- Job: lower jaw, joint housing and upper handle of adjustable pliers.
- Datum: pivot axis, handles along +x, z = 0 in the middle plane, button at +z.
- The other half's shank, 4 mm thick and about 20 mm wide, passes through, slides 38 mm at −25° and swings 36°.
- Its upper flank, measured along and square to the slide line, runs from (17, 9) to (67.5, 12.7). Closing must end there, 6° open at the widest setting, yet leave the jaws free to shut at the smallest.
- Pin: 8.9 mm body up to z = 3.3, then a 4.9 mm stem. It moves 3.8 mm to the rear.
- Button: 13 mm, underside at z = 8.7.
- Leaf spring: 6 mm wide, seated at z = −3.7, held by an M2.5 screw 40 mm from the pivot at 8.5°.
- Upper jaw's face: (−17.3, −8.0) to (−32.1, −27.0). Jaws at most 8 mm thick.
- A plastic grip starts at x = 58, or 49 at its back, and must stay on.
- 445 N at x = 120; up to 3.4 kN at the pivot.
- 200,000 a year.

A solid joint 10 mm thick is drop forged in 42CrMo4, then opened by a 4.2 mm window. That leaves two 2.9 mm cheeks, so the pivot load is shared on both sides of the shank. The window is open to both edges, and its curves suit a disc cutter.

The cutter leaves a nose of R4 at (23.8, 4.1), which meets the shank's rising flank and ends the closing.

From the rear, a 9 mm bore stops at z = 3.3, where its floor catches the pin's shoulder; a 5 mm bore carries on for the stem. The button's recess is 13.5 mm wide with its floor at z = 4.9, exactly one stroke below the button. A 6.4 mm groove seats the leaf.

Ahead of the joint the forging steps down to a jaw 7 mm thick over its pads. The tang is 6 mm thick: 445 × 60/66 mm³ = 405 MPa, well below yield at 48 HRC. Barbs on its back catch the grip.

The model, in FreeCAD:

```python
"""Outer half."""

import FreeCAD as App
import Part
from FreeCAD import Vector
from math import asin, copysign, cos, degrees, radians, sin, tan

JAW_ANGLE = 52  # the jaws' frame, turned about the pivot


def turned(angle, corners):
    """Corners (x, y, ...) turned about the pivot."""
    c, s = cos(radians(angle)), sin(radians(angle))
    return [(x * c - y * s, x * s + y * c, *rest) for x, y, *rest in corners]


DRAFT, POCKET_DRAFT, EDGE_R = 5, 10, 1
SHANK_T, JAW_T, PAD_T, BOX_T, OUTER_TANG_T = 4, 5, 7, 10, 6
PAD_SLOPE = 35
RAMP, RAMP_R = (-17, -13.5), 2  # from the lower jaw up to the box, in the jaws' frame
NECK_RAMP, NECK_R = 12, 15  # from the box down to the tang
BOSS_D, BOSS_TOP, BOSS_SLOPE = 16.5, 7.5, 12
REAR_BOSS_TOP = 6
NECK_PANEL, NECK_PANEL_DEPTH = [(14, 1, 2), (38.5, 3, 2.5), (38.5, 8.3, 2.5), (11, 8.3, 1.2)], 0.8
TANG_DRAFT = 0.65  # on both faces
OUTER_TANG = ((57, 3.8, 15), (151, 9.5, 1.5), (151, 14.2, 1.5), (50, 12.5, 30))
BARBS, BARB_L, BARB_H, BARB_T, BARB_FOOT = (16, 36, 56), 4, 0.8, 2, 1.5  # on each tang's back, from its end
OUTER_OUTLINE = (
    *turned(JAW_ANGLE, [(-13, 7, 3), (-18.5, 10.6, 2), (-42.5, 10.6, 1.4), (-42.5, 8, 2), (-36.5, 2, 15), (-24, -3.3, 40), (-10, -5.5, 25)]),
    (9, -4.5, 25), (24, -1.6, 40), (44, 0.6, 15), *OUTER_TANG, (40, 11, 30), (-8.5, 11, 11))
TIP, BITE, JAW_END, TIP_GAP = -41, 8.7, -17, 0.04
FINE_PITCH, FINE_DEPTH, HEEL_RELIEF = 1, 0.4, 0.4  # the relief is in degrees, and lets the tips meet first
THROAT, THROAT_R = -12.1, 2  # the broach's cut ends here, in the gap between jaw and joint, where its radius meets no metal
COARSE_TEETH, COARSE_GULLET = 5, (0.1, 1.3)  # the gullet's foot, in shares of one step's run and rise
LOWER_VEE = (-23, -30, -34.5, -2.3)
LOWER_PAD = [(-43, 11, 0), (-43, 7.7, 0), (-31, 1.3, 4), (-18.5, 3.7, 2.5), (-18.5, 11, 0)]
WINDOW_T = SHANK_T + 0.2
WINDOW_R = 0.5
WINDOW = (-13.2, -3.7)  # its broached end, in the jaws' frame: the wall ends the opening
DISC_D, DISC_BACK = 30, (5, 14.5)  # a disc cutter mills the rest, from this centre round the head
NOSE, NOSE_R, NOSE_ARC = (23.8, 4.1), 4, (226, 281)  # and round a nose, which ends the closing on the stop flank
BORE_D = 9
STEM_BORE_D = 5
SHOULDER = 3.3
BUTTON_D = 13
BUTTON_UNDER = 8.7
RECESS_D, STROKE = BUTTON_D + 0.5, 3.8
LEAF_ANGLE = 8.5
LEAF_L = 40
LEAF_W = 6
LEAF_SEAT, GROOVE_W = -3.7, LEAF_W + 0.4
SCREW_D = 2.5
SCREW_PITCH = 0.45
SCREW_TAP = 4.5
SCREW_DRILL = 5.5
OUTER_GRIP = (((58, 1.3, 11.5), (80, 3.7, 12), (108, 5.4, 12), (135, 5, 11.5), (154, 5.5, 11)),
              ((49.3, 15.8), (52, 19.5), (56, 20.6), (60.5, 18.2), (66.5, 17), (78, 17.5), (103, 19), (135, 17.5), (157.5, 17)), 4.2)
FAR = 150  # a cut that runs right through
ORIGIN = Vector(0, 0, 0)
UP = Vector(0, 0, 1)
JAW_SIDE = App.Placement(ORIGIN, App.Rotation(
    Vector(*turned(JAW_ANGLE, [(1, 0, 0)])[0]), UP, Vector(*turned(JAW_ANGLE, [(0, -1, 0)])[0])))


def arcs(corners):
    """The start, middle, end and centre of the arc at each corner (x, y) or (x, y, radius)."""
    points = [Vector(*corner[:2]) for corner in corners]
    found = []
    for before, point, after, corner in zip(points[-1:] + points, points, points[1:] + points[:1], corners):
        back, on = (before - point).normalize(), (after - point).normalize()
        radius, half = (*corner, 0)[2], back.getAngle(on) / 2
        inward, leg = (back + on).normalize(), radius / tan(half)
        centre = point + inward * (radius / sin(half))
        found.append((point + back * leg, centre - inward * radius, point + on * leg, centre))
    return found


def outline(corners, z=0):
    """A closed wire from corners (x, y) or (x, y, radius), at a height."""
    bends = arcs(corners)
    lift = UP * z
    edges = []
    last = bends[-1][2]
    for start, middle, end, _ in bends:
        edges.append(Part.LineSegment(last + lift, start + lift).toShape())
        if (end - start).Length > 0:
            edges.append(Part.Arc(start + lift, middle + lift, end + lift).toShape())
        last = end
    return Part.Wire(edges)


def through(corners, plane=App.Placement()):
    """A prism on an outline, running far to both sides of its plane."""
    prism = Part.Face(outline(corners, -FAR)).extrude(UP * (2 * FAR))
    prism.Placement = plane
    return prism


def inset(corners, gap):
    """The corners of a counterclockwise outline, its sides moved in by the gap."""
    points = [Vector(*corner[:2]) for corner in corners]
    moved = []
    for before, point, after, corner in zip(points[-1:] + points, points, points[1:] + points[:1], corners):
        ahead, on = (point - before).normalize(), (after - point).normalize()
        point = point + (UP.cross(ahead) + UP.cross(on)) * (gap / (1 + ahead.dot(on)))
        radius = (*corner, 0)[2]
        if radius:
            radius -= copysign(1, ahead.cross(on).z) * gap
        moved.append((point.x, point.y, radius))
    return moved


def drafted(corners, bottom, top, angle, neutral=0):
    """A prism on a counterclockwise outline, true at the neutral height, with flat sides and conical corners."""
    slope = tan(radians(angle))
    low, high = [inset(corners, (z - neutral) * slope) for z in (bottom, top)]
    feet, heads = arcs(low), arcs(high)
    floor, roof = UP * bottom, UP * top
    faces = [Part.Face(outline(c, z)) for c, z in ((low, bottom), (high, top))]
    for i, (start, _, end, centre) in enumerate(feet):
        side = [feet[i - 1][2] + floor, start + floor, heads[i][0] + roof, heads[i - 1][2] + roof]
        faces.append(Part.Face(Part.makePolygon(side + side[:1])))
        if low[i][2]:
            first, last = start - centre, end - centre
            line = Part.LineSegment(start + floor, heads[i][0] + roof).toShape()
            faces.append(line.revolve(centre, first.cross(last).normalize(), degrees(first.getAngle(last))))
    return Part.Solid(Part.Shell(faces))


def mouth(grip):
    """The upright plane along a grip: its origin lies in the mouth, and its x runs square to it."""
    a, b = Vector(*grip[0][0][:2]), Vector(*grip[1][0])
    along = (b - a).cross(UP).normalize()
    return App.Placement((a + b) * 0.5, App.Rotation(along, UP, along.cross(UP)))


def blank():
    """One die's side of the bare forging: drafted, stepped down to tang and jaw, its rim rounded."""
    top, root = BOX_T / 2, OUTER_TANG_T / 2
    tang = [(FAR, root - FAR * tan(radians(TANG_DRAFT))), (0, root, NECK_R)]
    neck = [(-FAR, -1), (FAR, -1), *tang, (-NECK_RAMP, top, NECK_R), (-FAR, top)]
    jaw = [(-FAR, -1), (FAR, -1), (FAR, top), (RAMP[1], top, RAMP_R), (RAMP[0], JAW_T / 2, RAMP_R), (-FAR, JAW_T / 2)]
    side = (
        drafted(OUTER_OUTLINE, 0, top, DRAFT)
        .common(through(neck, mouth(OUTER_GRIP)))
        .common(through(jaw, JAW_SIDE))
    )
    rims = []
    for face in side.Faces:
        u0, u1, v0, v1 = face.ParameterRange
        if face.normalAt((u0 + u1) / 2, (v0 + v1) / 2).z > 0.5:
            rims += face.Edges
    return side.makeFillet(EDGE_R, [e for e in rims if sum(e.isSame(other) for other in rims) == 1])


def barbs(tang):
    """Ramped toward the tang's end and square toward the head; they press into the soft cushion."""
    corners = [(-BARB_L, -BARB_FOOT), (0, -BARB_FOOT), (0, BARB_H), (-BARB_L / 4, BARB_H), (-BARB_L, -0.2)]
    end = Vector(*tang[-2][:2])
    along = (Vector(*tang[-1][:2]) - end).normalize()
    out = along.cross(UP)
    places = [[end + along * (at + u) + out * v for u, v in reversed(corners)] for at in BARBS]
    return [drafted([(p.x, p.y) for p in points], 0, BARB_T / 2, DRAFT) for points in places]


def pad(corners, jaw):
    """The raised pad of a jaw, sloping out from its ground face as far as the jaw's outline."""
    slope = drafted(turned(JAW_ANGLE, corners), 0, PAD_T / 2, PAD_SLOPE, PAD_T / 2)
    return slope.common(drafted(jaw, 0, BOX_T / 2, DRAFT))


def boss(top):
    slope = tan(radians(BOSS_SLOPE))
    foot, height = BOSS_D / 2 + EDGE_R * slope, top - BOX_T / 2 + EDGE_R
    cone = Part.makeCone(foot, foot - height * slope, height, Vector(0, 0, BOX_T / 2 - EDGE_R))
    return cone.makeFillet(EDGE_R, [max(cone.Edges, key=lambda e: e.CenterOfMass.z)])


def jaw_teeth(vee):
    """What the broach takes from a jaw: fine teeth that mesh, a vee with one toothed flank, and the tip's face."""
    start, bottom, end, depth = vee
    side = 1 if depth > 0 else -1
    line, root, back = BITE + side * TIP_GAP / 2, BITE + side * (TIP_GAP + FINE_DEPTH) / 2, BITE - 30 * side
    run, rise = (bottom - start) / COARSE_TEETH, depth / COARSE_TEETH
    fine = [(TIP + k * FINE_PITCH / 2, line + (-1) ** k * FINE_DEPTH / 2) for k in range(int(2 * (JAW_END - TIP) / FINE_PITCH))]
    coarse = [(start + (k + u) * run, root + (k + v) * rise) for k in range(COARSE_TEETH) for u, v in ((0, 0), COARSE_GULLET)]
    face = sorted([p for p in fine if not min(start, end) <= p[0] <= max(start, end)] + coarse + [(end, root)])
    relieved = [(x, y + side * (x - TIP) * tan(radians(HEEL_RELIEF))) for x, y in [*face, (THROAT, root)]]
    return [*relieved[:-1], (*relieved[-1], THROAT_R), (THROAT, back), (TIP - 3, back), (TIP - 3, BITE + 7 * side), (TIP, BITE + 7 * side)]


def leaf_groove():
    """The leaf's groove, round at both ends and opening toward the back."""
    depth = BOX_T / 2
    narrow, low = GROOVE_W / 2, LEAF_SEAT - depth
    wide = narrow + depth * tan(radians(POCKET_DRAFT))
    section = Part.makePolygon([
        Vector(0, -wide, low), Vector(0, wide, low), Vector(0, narrow, LEAF_SEAT), Vector(0, -narrow, LEAF_SEAT), Vector(0, -wide, low)])
    end = Part.makeCone(wide, narrow, depth, Vector(0, 0, low), UP, 180)
    groove = Part.Face(section).extrude(Vector(LEAF_L, 0, 0)).fuse([
        end.rotated(ORIGIN, UP, 90),
        end.rotated(ORIGIN, UP, -90).translated(Vector(LEAF_L, 0, 0)),
    ])
    return groove.removeSplitter().rotated(ORIGIN, UP, LEAF_ANGLE)


def outer_forging():
    side = blank().fuse(pad(LOWER_PAD, OUTER_OUTLINE)).removeSplitter()
    for barb in barbs(OUTER_TANG):
        side = side.fuse(barb)
    side = side.removeSplitter()
    forging = side.fuse(side.mirror(ORIGIN, UP)).removeSplitter()
    forging = forging.fuse(boss(BOSS_TOP)).fuse(boss(REAR_BOSS_TOP).mirror(ORIGIN, UP)).removeSplitter()
    panel = drafted(NECK_PANEL, BOX_T / 2 - NECK_PANEL_DEPTH, BOX_T / 2, -PAD_SLOPE, BOX_T / 2)
    return forging.cut(panel).cut(leaf_groove())


def around(centre, radius, angle):
    """The point at an angle on a circle."""
    return Vector(centre[0] + radius * cos(radians(angle)), centre[1] + radius * sin(radians(angle)), 0)


def disc_window():
    """What the disc cutter mills: round the head as far as the window's wall, and round the nose."""
    reach = DISC_BACK[1]
    head = around((0, 0), reach, 90 + JAW_ANGLE - degrees(asin((WINDOW[0] + DISC_D / 2) / reach)))
    first, last = NOSE_ARC
    middle, path, outer = (first + last) / 2, NOSE_R + DISC_D / 2, NOSE_R + DISC_D
    a, b = around(NOSE, NOSE_R, first), around(NOSE, NOSE_R, last)
    c, d = around(NOSE, outer, last), around(NOSE, outer, first)
    sweep = Part.Wire([
        Part.Arc(a, around(NOSE, NOSE_R, middle), b).toShape(),
        Part.Arc(b, around(around(NOSE, path, last), DISC_D / 2, last + 90), c).toShape(),
        Part.Arc(c, around(NOSE, outer, middle), d).toShape(),
        Part.Arc(d, around(around(NOSE, path, first), DISC_D / 2, first - 90), a).toShape(),
    ])
    window = Part.Face(sweep).extrude(UP * WINDOW_T).translated(UP * (-WINDOW_T / 2))
    for x, y in (DISC_BACK, (head.x, head.y)):
        window = window.fuse(Part.makeCylinder(DISC_D / 2, WINDOW_T, Vector(x, y, -WINDOW_T / 2)))
    return window.removeSplitter()


half = (
    outer_forging()
    .cut(through(turned(JAW_ANGLE, jaw_teeth(LOWER_VEE))))
    .cut(Part.makeCylinder(STEM_BORE_D / 2, FAR))
)

# the window between the cheeks
wall = [(x, y, WINDOW_R) for x, y in (
    (WINDOW[0], -WINDOW_T / 2), (WINDOW[1], -WINDOW_T / 2), (WINDOW[1], WINDOW_T / 2), (WINDOW[0], WINDOW_T / 2))]
half = half.cut(disc_window()).cut(through(wall, JAW_SIDE))

# the pin's bore, whose floor stops the pin
half = half.cut(Part.makeCylinder(BORE_D / 2, FAR, Vector(0, 0, SHOULDER - FAR)))

# the button's recess, whose floor ends the stroke
half = half.cut(Part.makeCylinder(RECESS_D / 2, FAR, Vector(0, 0, BUTTON_UNDER - STROKE)))

screw = Vector(*turned(LEAF_ANGLE, [(LEAF_L, 0, LEAF_SEAT)])[0])
half = half.cut(Part.makeCylinder(SCREW_D / 2, SCREW_TAP, screw))
half = half.cut(Part.makeCylinder((SCREW_D - SCREW_PITCH) / 2, SCREW_DRILL, screw))

result = half.removeSplitter()
Part.show(result)
```
